A toy robot's left shin is a silver shell round a load-bearing bar, split on the leg's middle plane. This is the half that faces the other leg.

Datum: the ankle axis on the middle plane, as (forward, up) in mm.

- Outer half: three spigots, 3.7 across and 1 high, cross the plane at (26.3, 69), (19.5, 16) and (−12.5, 48), with pilot holes for 2.2 mm screws. No fastener may show from outside the leg.
- Bar: its inner face lies 4.4 inward, and it is 10.4 wide where it leaves the shin at the top. It is to be clamped at (0, 14) and (0, 52).
- A link 4 wide runs 11 forward of the bar, sways 1, and leaves with it at the top.
- Thigh: fixed to the same bar, it starts 60.5 up; behind the knee its front leans from 15.8 forward there to 21.6 forward at 81 up.
- Foot: rocks 8.1° each way about the ankle; flanks up to 16 inward, above a deck that lies 13.8 below the ankle and reaches 23 inward; the heel rises 14 inside the shin.
- The robot's middle plane is 29 inward, and the other leg needs its own side.
- Grooved knee in front; 90 N pull by a child.
- 100,000 a year.

Because the outer side must stay clean, all three screws enter here. Each has a well with its head seat 2.6 mm from the seam, and a recess that fits over the other half's spigot and aligns the shells. A 90 N pull on this half is 30 N a screw if they share it. They don't when a child pulls at the ankle cap, which lies below all three: the knee then bears on the seam, and the lowest screw takes about 106 N. Its 3 mm of full thread holds some 400 N in ABS, at 20 MPa in shear, so it stays in. The guard that carries the cap doesn't hold as drawn: the pull acts 7 mm below the hem and bends a wall 30 mm wide and 1.1 mm thick to about 104 MPa, while ABS yields at some 40 MPa. The guard must be made 2.4 mm thick over its whole height, by moving its outside to 19.1 mm inward, before the part is made; the same pull then gives 22 MPa.

ABS is moulded and then sprayed, since paint gives a metallic silver that also hides flow lines. The wall is 1.2 mm, and as drawn 1.1 mm at the guard below the hem. At the knee it is 1.7 mm, because the grooves there are 0.7 mm deep and leave 1.0 mm.

Two bosses reach in to 4.25 mm and press the bar against the outer half, so the bar carries the load and the shell only follows. The bar's face lies at 4.4 mm: bosses that ended there would only touch it, and moulding tolerances could leave it loose. The wall behind the bosses gives way by the extra 0.15 mm as the screws close the seam.

The hem is cut away above the foot, but a guard outside the foot's flank hangs down and hides the ankle. A notch at the top lets bar and link through. The ankle cap, the widest point, stands 24 mm inward and leaves 5 mm to the robot's middle plane.

The part in FreeCAD (millimetres):

```python
"""Left shin inner. The origin lies on the leg's middle plane, 22 below the ankle axis; X points outward, Y to the rear and Z up."""

import math
import FreeCAD as App
import Part
from FreeCAD import Vector

INNER = -1  # side of the YZ plane, on a left limb
WALL = 1.2
KNEE_GROOVE = 0.7
KNEE_WALL = 1.7
DRAFT = 1
RIB_DRAFT = 0.6
SHUT_OFF = 3  # lean of the notches in which a mould's halves shut on each other
INSIDE_R = WALL / 2  # of the corners between walls
SPIGOT_PLAY = 0.12
FAR = 45  # further than any shell is deep
SMALL = dict(d=2.2, head=4.2, spigot=3.7)
SCREW_SEAT = 2.6  # from the seam to the head
ANKLE_Z = 22
LINK_Y = -11
KNEE = [
    (56, -25.5, -8, 13.3, 8), (61.5, -32, -8, 14.2, 7), (70, -34, -9, 15.8, 6), (82, -34.2, -16.6, 14.6, 6), (92, -33, -19.8, 13.2, 5),
    (100, -30.8, -22, 12.2, 4.5), (103.3, -29, -22.6, 9, 3.5),
]
SHIN = [
    (24.5, -36, 19.5, 16, 12), (31, -31.5, 20, 15.4, 12), (38, -27, 20.5, 14.3, 11), (48, -24, 21.5, 12.6, 10), (58, -23.5, 21.5, 14.2, 7),
    (70, -24, 20, 17, 5), (82.2, -23, 15.5, 15.2, 5),
]
ANKLE_GUARD = [(-17, 38, 6), (-16, 21, 6), (-9, 12, 6), (6, 12, 6), (15, 22, 6), (14, 38, 6)]
SHIN_HEM = [(30, 31.8, 0), (17, 31.8, 1), (15.5, 27.6, 1), (-27, 27.6, 4), (-31, 26.2, 4), (-45, 26.2, 0)]
GUARD_X, ANKLE_CAP, CALF, CALF_BLEND = 17.8, (-2.5, 20), (0, 47), 0.8
KNEE_GROOVES = [84, 80.4, 72, 68, 64.2]
SHIN_SCREWS = [(-26.3, 91), (-19.5, 38), (12.5, 70)]  # from the inner side
BAR_X = 4.4
BAR_W = 11
BAR_END_W = 9
BAR_PEGS = (36, 74)
BAR_PRESS = 0.15  # how far the bosses reach past the bar's face, to clamp it
LINK_W = 4
LINK_SWAY = 1
BAR_WIDE = (112, 128)


def tan(degrees):
    return math.tan(math.radians(degrees))


def unit(vector):
    return vector / vector.Length


def rect(u0, u1, v0, v1, r=0):
    return [(u0, v0, r), (u1, v0, r), (u1, v1, r), (u0, v1, r)]


def bends(corners):
    """Each corner with the directions to its neighbours, and 1 if it is convex, else -1."""
    points = [Vector(u, v, 0) for u, v, _ in corners]
    turn = sum(a.cross(b).z for a, b in zip(points, points[1:] + points[:1]))
    for k, p in enumerate(points):
        a, b = points[k - 1] - p, points[(k + 1) % len(points)] - p
        yield p, a, b, math.copysign(1, b.cross(a).z * turn)


def shrunk(corners, by):
    """The outline moved inward."""
    out = []
    for (p, a, b, convex), (_, _, r) in zip(bends(corners), corners):
        q = p + unit(unit(a) + unit(b)) * (convex * by / math.sin(a.getAngle(b) / 2))
        out.append((q.x, q.y, r and max(r - convex * by, min(r, 0.3))))
    return out


def outline(corners, height):
    """The outline (y, z, corner radius) as a wire, at x = height."""
    found = list(bends(corners))
    wanted = [r / math.tan(a.getAngle(b) / 2) for (_, a, b, _), (_, _, r) in zip(found, corners)]
    arcs = []
    for k, (p, a, b, _) in enumerate(found):
        fits = min(1, *(0.98 * leg.Length / max(wanted[k] + wanted[n % len(found)], 1e-9) for leg, n in ((a, k - 1), (b, k + 1))))
        reach, half = wanted[k] * fits, a.getAngle(b) / 2
        middle = p + unit(unit(a) + unit(b)) * (reach * (1 - math.sin(half)) / math.cos(half))
        arcs.append([Vector(height, q.x, q.y) for q in (p + unit(a) * reach, middle, p + unit(b) * reach)])
    edges = []
    for arc, following, reach in zip(arcs, arcs[1:] + arcs[:1], wanted):
        if reach:
            edges.append(Part.Arc(*arc).toShape())
        edges.append(Part.LineSegment(arc[2], following[0]).toShape())
    return Part.Wire(edges)


def wedge(base, start, top, end):
    """Straight faces from one outline to another."""
    return Part.makeLoft([outline(base, start), outline(top, end)], True, True)


def prism(corners, start, end, draft=DRAFT):
    """An outline raised from start to end, narrowing by the draft."""
    return wedge(corners, start, shrunk(corners, abs(end - start) * tan(draft)), end)


def rib(u0, u1, v0, v1, tip, root, draft=RIB_DRAFT):
    """A rib, pocket or notch that has these sizes at its tip and widens toward its root."""
    return prism(rect(u0, u1, v0, v1), tip, root, -draft)


def post(at, d, tip, root):
    """A boss or hole that is d across at its tip and widens toward its root, on the inner side."""
    long = abs(root - tip)
    cone = Part.makeCone(d / 2, d / 2 + long * tan(RIB_DRAFT), long)
    cone.Placement = App.Placement(
        Vector(tip, at[0], at[1]), App.Rotation(Vector(0, 1, 0), Vector(0, 0, INNER), Vector(INNER, 0, 0))
    )
    return cone


def turned(at, profile):
    """A profile of (radius, height) turned about the line along X through at."""
    points = [Vector(h, at[0], at[1] + r) for r, h in profile]
    face = Part.Face(Part.makePolygon(points + points[:1]))
    return face.revolve(Vector(0, at[0], at[1]), Vector(1, 0, 0), 360)


def pillow(corners, height, edge, inset=0):
    """An outline raised from the seam, with draft and a rounded edge. With inset: the same, that much smaller."""
    corners, height, edge = shrunk(corners, inset), height - inset, max(edge - inset, 0.5)
    shoulder = shrunk(corners, (height - edge) * tan(DRAFT))
    seam = INNER * (height - edge)
    wall = wedge(corners, -INNER * 0.3 * (inset > 0), shoulder, seam)
    rings = []
    for angle in (6, 26, 46, 66, 86):
        by = edge * (math.cos(math.radians(6)) - math.cos(math.radians(angle)))
        ring = [
            (u, v, r * r / (r + by) if r and convex > 0 else r)
            for (u, v, _), (_, _, r), (_, _, _, convex) in zip(shrunk(shoulder, by), shoulder, bends(shoulder))
        ]
        rise = (math.sin(math.radians(angle)) - math.sin(math.radians(6))) / (math.sin(math.radians(86)) - math.sin(math.radians(6)))
        rings.append(outline(ring, INNER * (height - edge + edge * rise)))
    crown = Part.makeLoft(rings, True, False, False, 8)
    skin = Part.makeCompound([f for f in wall.Faces + crown.Faces if any(abs(v.X - seam) > 1e-4 for v in f.Vertexes)])
    skin.sewShape()
    return Part.Solid(skin.Shells[0])


def place_in(run, s):
    """The index of the stretch of the run in which s lies."""
    return min(max(sum(r <= s for r in run) - 1, 0), len(run) - 2)


def row_at(rows, v):
    """The row at v, on curves that pass through the given rows and never overshoot them."""
    k = place_in([r[0] for r in rows], v)

    def rate(i, c):
        return (rows[i + 1][c] - rows[i][c]) / (rows[i + 1][0] - rows[i][0])

    def slope(i, c):
        p, q = rate(max(i - 1, 0), c), rate(min(i, len(rows) - 2), c)
        return 2 * p * q / (p + q) if p * q > 0 else 0

    h = rows[k + 1][0] - rows[k][0]
    t = (v - rows[k][0]) / h
    return [
        (1 + 2 * t) * (1 - t) ** 2 * rows[k][c] + t * (1 - t) ** 2 * h * slope(k, c) + t * t * (3 - 2 * t) * rows[k + 1][c] + t * t * (t - 1) * h * slope(k + 1, c)
        for c in range(1, 5)
    ]


def hull(rows, inset=0):
    """Half a sculpted body, lofted through rows (v, u0, u1, depth, fullness), with draft on its flanks and ends."""
    low, top = rows[0][0], rows[-1][0]
    fine = []
    for k in range(81):
        v = low + inset + (top - low - 2 * inset) * k / 80
        near = [min(max(v + abs(inset) * j / 8, low), top) for j in range(-8, 9)]
        near = [(row_at(rows, w), math.copysign(math.sqrt(max(inset**2 - (0.9 * (w - v)) ** 2, 0)), inset)) for w in near]
        least = min if inset > 0 else max
        fine.append((
            v, -least(-r[0] - d for r, d in near), least(r[1] - d for r, d in near), least(r[2] - d for r, d in near), near[8][0][3],
        ))
    run = lengths([row[:3] for row in fine])
    count, steps, sections = min(2 * len(rows) + 1, 15), 28 if max(r[4] for r in rows) > 5 else 16, []
    for k in range(count):
        v, u0, u1, depth, n = along(fine, run, run[-1] * k / (count - 1))
        shear, base = tan(DRAFT) * (1 - 2 * k / (count - 1)), -0.3 * (inset > 0)
        half, lean = (u1 - u0) / 2, tan(2) * depth

        def spot(u, w):
            return Vector(INNER * w, (u0 + u1) / 2 + u, v + shear * w)

        arch = [(math.cos(math.pi * j / 200), math.sin(math.pi * j / 200) ** (2 / n) if 0 < j < 200 else 0) for j in range(201)]
        arch = [((half - lean * s) * math.copysign(abs(c) ** (2 / n), c), base + (depth - base) * s) for c, s in arch]
        way = lengths(arch)
        points = [spot(*along(arch, way, way[-1] * j / steps)) for j in range(steps + 1)]
        curve = Part.BSplineCurve()
        curve.interpolate(
            Points=points,
            InitialTangent=unit(spot(-lean, depth) - spot(0, 0)),
            FinalTangent=unit(spot(-lean, -depth) - spot(0, 0)),
            Parameters=[float(j) for j in range(steps + 1)],
        )
        sections.append(Part.Wire([curve.toShape(), Part.LineSegment(points[-1], points[0]).toShape()]))
    return Part.makeLoft(sections, True, False, False, 8)


def lengths(points):
    """The length of the way to each of the points."""
    run = [0]
    for a, b in zip(points, points[1:]):
        run.append(run[-1] + math.dist(a, b))
    return run


def along(items, run, s):
    """The item that lies at s along the run."""
    k = place_in(run, s)
    return [a + (b - a) * (s - run[k]) / (run[k + 1] - run[k]) for a, b in zip(items[k], items[k + 1])]


def screw_posts(spots, size):
    """The walls round the wells."""
    return [post(at, size["head"] + 2.4, -INNER, INNER * FAR) for at in spots]


def screw_wells(spots, size, play=SPIGOT_PLAY):
    """Seat for the spigot, clearance hole, and well for the head."""
    seat, hole, well = (size["spigot"] + play) / 2, size["d"] / 2 + 0.15, size["head"] / 2 + 0.2
    profile = [
        (0, -1), (seat, -1), (seat, 1), (hole, 1), (hole, SCREW_SEAT), (well, SCREW_SEAT), (well + FAR * tan(RIB_DRAFT), FAR), (0, FAR),
    ]
    return [turned(at, [(r, INNER * h) for r, h in profile]) for at in spots]


def real_edges(shape):
    """The edges that have a length."""
    return [e for e in shape.Edges if not e.Degenerated]


def middle_of(edge):
    return edge.valueAt(edge.getParameterByLength(edge.Length / 2))


def new_edges(whole, *parts):
    """The edges of the whole that lie on no edge of its parts."""
    old = Part.makeCompound([e for part in parts for e in real_edges(part)])
    return [e for e in real_edges(whole) if Part.Vertex(middle_of(e)).distToShape(old)[0] > 1e-4]


def blended(shape, edges, radius=INSIDE_R):
    """Each solid of the shape, with those of the edges rounded that are its own."""
    solids = []
    for solid in shape.Solids:
        own = [e for e in solid.Edges if any(e.isSame(other) for other in edges)]
        solids += solid.makeFillet(radius, own).Solids if own else [solid]
    return Part.makeCompound(solids)


def beyond(edges):
    """The edges that lie on the inner side of the seam."""
    return [e for e in edges if INNER * middle_of(e).x > 0]


def rounded(hollow):
    """The hollow, with the sharp corners rounded that the walls round it make on the inner side of the seam."""
    solid, sharp = hollow.Solids[0], []
    for edge in beyond(real_edges(solid)):
        middle = middle_of(edge)
        faces = [f for f in solid.Faces if any(e.isSame(edge) for e in f.Edges)]
        normals = [f.normalAt(*f.Surface.parameter(middle)) for f in faces]
        across = normals[0] - normals[-1]
        if across.Length > 0.65 and not solid.isInside(middle + across * 0.05, 1e-6, True):
            sharp.append(edge)
    return blended(solid, sharp)


def ribbed(hollow, ribs):
    """The hollow less the ribs or bosses, with their roots rounded on the inner side of the seam."""
    rest = hollow.cut(ribs)
    return blended(rest, beyond(new_edges(rest, hollow, *ribs)))


def merged(body, part, radius=INSIDE_R):
    """The body and the part as one, with the corner between them rounded."""
    whole = body.fuse(part)
    return blended(whole, new_edges(whole, body, part), radius)


def bar_half(z):
    """Half the leg bar's width at a height below the hip."""
    low = ANKLE_Z - BAR_END_W / 2
    return (BAR_END_W + (BAR_W - BAR_END_W) * min((z - low) / (BAR_WIDE[0] - low), 1)) / 2


def calf(inset):
    """The oval bulge on the side of the shin."""
    y, z = CALF
    centre = Vector(INNER * 9.4, y, z)
    top, bottom = centre + Vector(0, 0, 18 - inset), centre - Vector(0, 0, 18 - inset)
    ellipse = Part.Ellipse(top, centre - Vector(0, 13 - inset, 0), centre)
    profile = Part.Wire([ellipse.toShape(0, math.pi), Part.LineSegment(bottom, top).toShape()])
    return Part.Face(profile).revolve(centre, Vector(0, 0, INNER), 180)


def shin_form(inset=0):
    cap = turned(
        ANKLE_CAP,
        [
            (0, INNER * 12), (7 - inset, INNER * 12), (6.7 - inset, INNER * (22.3 - inset)), (5.4 - inset, INNER * (23.6 - inset)),
            (0, INNER * (24 - inset)),
        ],
    )
    body, bulge = hull(SHIN, inset), calf(inset)
    parts = [hull(KNEE, inset * KNEE_WALL / WALL), pillow(ANKLE_GUARD, GUARD_X, 1, inset), cap]
    if inset:
        whole = body.fuse([bulge] + parts)
    else:
        whole = merged(body, bulge, CALF_BLEND).fuse(parts)
    return whole.removeSplitter()


def shin_notches():
    """Openings for the foot, and for bar and link."""
    # the hem falls 3 degrees from the seam
    return [
        prism(shrunk([(-45, 5, 0), (30, 5, 0), *SHIN_HEM], -0.45), -INNER, INNER * (GUARD_X - WALL + 0.1), SHUT_OFF),
        rib(LINK_Y - LINK_W / 2 - LINK_SWAY, bar_half(82) + 0.2, 78, 86, -BAR_X - 0.2, 1, SHUT_OFF),
    ]


def make_left_shin_inner():
    face = BAR_PRESS - BAR_X
    pads = [(0, z) for z in BAR_PEGS]
    hollow = ribbed(rounded(shin_form(WALL)), screw_posts(SHIN_SCREWS, SMALL))
    grooves = [prism(rect(-40, -24.5, z - 0.65, z + 0.65), INNER * 4.5, INNER * 20, -DRAFT) for z in KNEE_GROOVES]
    groove_floor = hull(KNEE, KNEE_GROOVE)
    tabs = [
        hull(KNEE, -0.7).common(prism(rect(-40, -25.5, 94.5, 106), 0, INNER * 4.6, 3)),  # tab on the knee
        hull(SHIN, -0.6).common(prism(rect(-40, -24, 22, 32.5), 0, INNER * 4.6, 3)),  # tab on the hem
    ]
    shell = shin_form().fuse(tabs).removeSplitter()
    shell = shell.cut([groove.cut(groove_floor) for groove in grooves])
    shell = shell.cut(hollow.cut([post(at, 3.6, face, INNER * FAR) for at in pads]))
    shell = shell.cut(shin_notches())
    return shell.cut(screw_wells(SHIN_SCREWS, SMALL))


result = make_left_shin_inner()
Part.show(result)
```
